The drill's spindle is turned through a pair of spur gears; I need the small one, on the motor's shaft.

The large gear has 40 teeth of module 1.5, a 20 degree pressure angle and a 12 mm face, in hard aluminium. Its axis is 48 mm from the motor's. Both are held in printed housings, so allow for a centre distance 0.1 mm out.

Measure down from the motor's mounting face. The large gear's teeth lie between 22 and 34 mm. The motor shaft is 10 mm in diameter and ends at 31 mm. It has a 3 x 3 mm key from 13 to 29 mm, which stands 1.2 mm above the shaft. A cover fills the first 10 mm.

The motor gives 4 N m all day and 12 N m for a moment when the drill jams. The gears run in a closed chamber with grease. Ten a year.

The centre distance settles the teeth: 2 x 48 / 1.5 = 64, less 40, leaves 24. I use C45 steel, because the smaller wheel's teeth meet more often and a jam loads them hard. At 12 N m the pitch radius of 18 mm gives 667 N. Over a 12 mm face that bends the teeth with about 110 MPa, which C45 bears.

The blank is turned and its bore reamed in one chucking, so the teeth run true to the shaft. Then it is hobbed, and the keyway is broached. Each tooth is 0.15 mm thinner than nominal, so the pair does not bind if the housings bring the axes closer.

A hub 22 mm in diameter makes the pinion 22 mm long. It covers the whole key and stops 2 mm short of the cover. An M4 set screw in the hub, 17 mm below the mounting face, presses on the key and holds the pinion in height.

CAD program (FreeCAD, mm):

```python
"""Pinion. z = 0 is its lower end, 34 mm below the motor's mounting face; +z points up to the motor."""

import math
import FreeCAD as App
import Part
from FreeCAD import Vector

REAR = Vector(0, 1, 0)
LEAD_IN = 0.5
MODULE = 1.5
PINION_TEETH = 24
GEAR_FACE = 12
BACKLASH = 0.15
PINION_L, PINION_HUB, PINION_BORE, PINION_KEY, PINION_KEY_TOP, PINION_SCREW = 22, 22, 10, 3, 6.4, 17


def polar(r, angle):
    return Vector(r * math.cos(math.radians(angle)), r * math.sin(math.radians(angle)), 0)


def spline(points):
    curve = Part.BSplineCurve()
    curve.interpolate(points)
    return curve.toShape()


def gear_outline(teeth):
    """Involute teeth, 20 degrees; a tooth points along +x."""
    pitch, base = MODULE * teeth / 2, MODULE * teeth / 2 * math.cos(math.radians(20))
    root, tip = pitch - 1.25 * MODULE, pitch + MODULE

    def half(r):
        roll = [math.acos(min(base / v, 1)) for v in (pitch, r)]
        return math.degrees((math.pi * MODULE / 2 - BACKLASH) / (2 * pitch) + math.tan(roll[0]) - roll[0] - math.tan(roll[1]) + roll[1])

    radii = [root + (tip - root) * k / 4 for k in range(5)]
    edges = []
    for k in range(teeth):
        a, step = 360 * k / teeth, 360 / teeth
        edges.append(spline([polar(r, a - half(r)) for r in radii]))
        edges.append(Part.Arc(polar(tip, a - half(tip)), polar(tip, a), polar(tip, a + half(tip))).toShape())
        edges.append(spline([polar(r, a + half(r)) for r in radii[::-1]]))
        edges.append(Part.Arc(polar(root, a + half(root)), polar(root, a + step / 2), polar(root, a + step - half(root))).toShape())
    return Part.Face(Part.Wire(edges))


gear = gear_outline(PINION_TEETH).extrude(Vector(0, 0, GEAR_FACE))

hub = Part.makeCylinder(PINION_HUB / 2, PINION_L - GEAR_FACE, Vector(0, 0, GEAR_FACE))
top_edge = [e for e in hub.Edges if abs(e.CenterOfMass.z - PINION_L) < 1e-6]
hub = hub.makeChamfer(LEAD_IN, top_edge)

pinion = gear.fuse(hub).removeSplitter()
pinion = pinion.cut(Part.makeCylinder(PINION_BORE / 2, PINION_L))
pinion = pinion.cut(Part.makeBox(PINION_KEY, PINION_KEY_TOP, PINION_L, Vector(-PINION_KEY / 2, 0, 0)))
pinion = pinion.cut(Part.makeCylinder(4 / 2, PINION_HUB, Vector(0, 0, PINION_SCREW), REAR))

result = pinion
Part.show(result)
```
